We need 250 slides a year that carry a robot's swivel gearbox on its turret and let a fitter set the drive belt's tension while the motor stays in place. Measured from the gearbox axis, with x toward the swivel axis 150.3 mm away, the gearbox has a round nose of 80 mm, a 90 mm square body and four M6 threads at ±35 mm that face down; the motor above it reaches 52 mm to each side, the turret's flat seat has M8 threads at x = -18 and 28, y = ±62, and a drum wall stands at x = 58. The slide must move 1 mm away from the swivel axis and 4 mm toward it, stay inside a 201 mm radius about that axis, and hold against a belt pull of up to 3.6 kN.

Everything the fitter touches has to lie outside the motor. I put four slots over the M8 threads, 9 mm wide with 5 mm between end centres, offset so that they give 1 mm of tightening and 4 mm of slack. Four M8 screws at about 17 kN each hold 10 kN by friction at 0.15, well over the belt's 3.6 kN. They need 16 mm washers, which press on the metal round the slots with about 180 MPa; bare 13 mm heads would press with up to 600 and sink into the 6061.

To move the plate under tension, two ears at the front carry M6 threads at y = ±79, whose screws push against the drum wall. The ears are 18 mm deep, so each thread is three diameters long.

The plate is 12 mm thick. That leaves 3 mm of metal above and below the M6 threads in its edge, and buries the countersunk heads that hold the gearbox from below. The outline and slots are laser-cut from 6061; the 80 mm seat is bored, since it centres the gearbox. The rear edge is rounded to stay inside the table.

The part in build123d (millimetres):

```python
"""Swivel slide. Its two jack screws bear on the drum's back; they and the lock screws are reached with the robot complete"""

import math
from build123d import *

THREAD = {2.5: (0.45, 2.05, 2.9, 4.5, 2), 3: (0.5, 2.5, 3.4, 5.5, 2.5), 4: (0.7, 3.3, 4.5, 7, 3), 5: (0.8, 4.2, 5.5, 8.5, 4),
          6: (1, 5, 6.6, 10, 5), 8: (1.25, 6.8, 9, 13, 6), 10: (1.5, 8.5, 11, 16, 8)}
SWIVEL_BELT = (8, 30, 100, 22, 90)
TABLE_R = 201
SWIVEL_BOX, SWIVEL_NOSE = (90, 52, 35), 80  # swivel gearbox: square, height, screw square; its round nose
SLIDE, SLIDE_TRAVEL = (-45, 50, 144, 12), (-1, 4)  # the plate that carries it, from its axis: both ends, width, thickness; how far it tightens and slackens the belt
SLIDE_SCREWS, SLIDE_EARS, JACK_Y = [(x, y) for x in (-18, 28) for y in (-62, 62)], (32, 172), 79  # lock screws and jack screws, all beside the motor


def corners(x, y):
    return [(-x, -y), (x, -y), (x, y), (-x, y)]


def pitch_radius(belt, which):
    return belt[0] * belt[3 + which] / (2 * math.pi)


def belt_span(belt):
    """Distance between the pulleys at which the belt is taut."""
    r1, r2, span = pitch_radius(belt, 0), pitch_radius(belt, 1), belt[0] * belt[2] / 3
    for _ in range(60):
        a = math.asin((r2 - r1) / span)
        span += (belt[0] * belt[2] - 2 * span * math.cos(a) - r1 * (math.pi - 2 * a) - r2 * (math.pi + 2 * a)) / 2
    return span


SWIVEL_SPAN = belt_span(SWIVEL_BELT)
FLIP = Rot(180, 0, 0)
DOWN = (Align.CENTER, Align.CENTER, Align.MAX)


def bored(d, deep):
    Cylinder(d / 2, deep, align=DOWN, mode=Mode.SUBTRACT)


def clear(d, deep):
    bored(THREAD[d][2], deep)


def countersunk(d, deep, sink=0):
    """For ISO 10642, its head so far under the face."""
    clear(d, deep)
    Cone(THREAD[d][2] / 2, 1.12 * d + sink, 1.12 * d + sink - THREAD[d][2] / 2, align=DOWN, mode=Mode.SUBTRACT)


def seat(d, deep, lead=0.5):
    """A bore that fits, with its lead-in."""
    bored(d, deep)
    Cone(d / 2, d / 2 + lead, lead, align=DOWN, mode=Mode.SUBTRACT)


def top(z):
    return Pos(0, 0, z)


def under(z, points):
    """Places on a face that looks down."""
    return Locations(*[Pos(*p, z) * FLIP for p in points])


def facing_x(x, way, points):
    """Places (y, z) on a face at x that looks forward (1) or back (-1)."""
    return Locations(*[Pos(x, y, z) * Rot(0, 90 * way, 0) for y, z in points])


def span(x0, x1, width, radius=0, y=0, mode=Mode.ADD):
    """A rectangle from x0 to x1."""
    with Locations(((x0 + x1) / 2, y)):
        RectangleRounded(x1 - x0, width, radius, mode=mode) if radius else Rectangle(x1 - x0, width, mode=mode)


def blend(sketch, radius):
    """Rounds the sharp corners of a sketch's outline."""
    edges = sketch.faces()[0].outer_wire().edges()

    def sharp(vertex):
        p = Vector(vertex)
        ways = [e.tangent_at(t) for e in edges for t in (0, 1) if (e.position_at(t) - p).length < 1e-4]
        return len(ways) == 2 and ways[0].cross(ways[1]).length > 0.02
    fillet([v for v in sketch.vertices() if sharp(v)], radius)


(rear, front, width, t), (low, high) = SLIDE, SLIDE_TRAVEL
with BuildPart() as slide:
    with BuildSketch() as outline:
        span(rear, front, width)
        span(SLIDE_EARS[0], front, SLIDE_EARS[1])
        with Locations((SWIVEL_SPAN, 0)):
            Circle(TABLE_R - 3, mode=Mode.INTERSECT)
        blend(outline, 4.5)
        with Locations(*[(x - (low + high) / 2, y) for x, y in SLIDE_SCREWS]):
            SlotCenterToCenter(high - low, THREAD[8][2], mode=Mode.SUBTRACT)
    extrude(amount=t)
    with Locations(top(t)):
        seat(SWIVEL_NOSE, t)
    with under(0, corners(SWIVEL_BOX[2], SWIVEL_BOX[2])):
        countersunk(6, t, 0.3)
    with facing_x(front, 1, [(y, t / 2) for y in (-JACK_Y, JACK_Y)]):
        bored(6, front - SLIDE_EARS[0])

result = slide.part
```
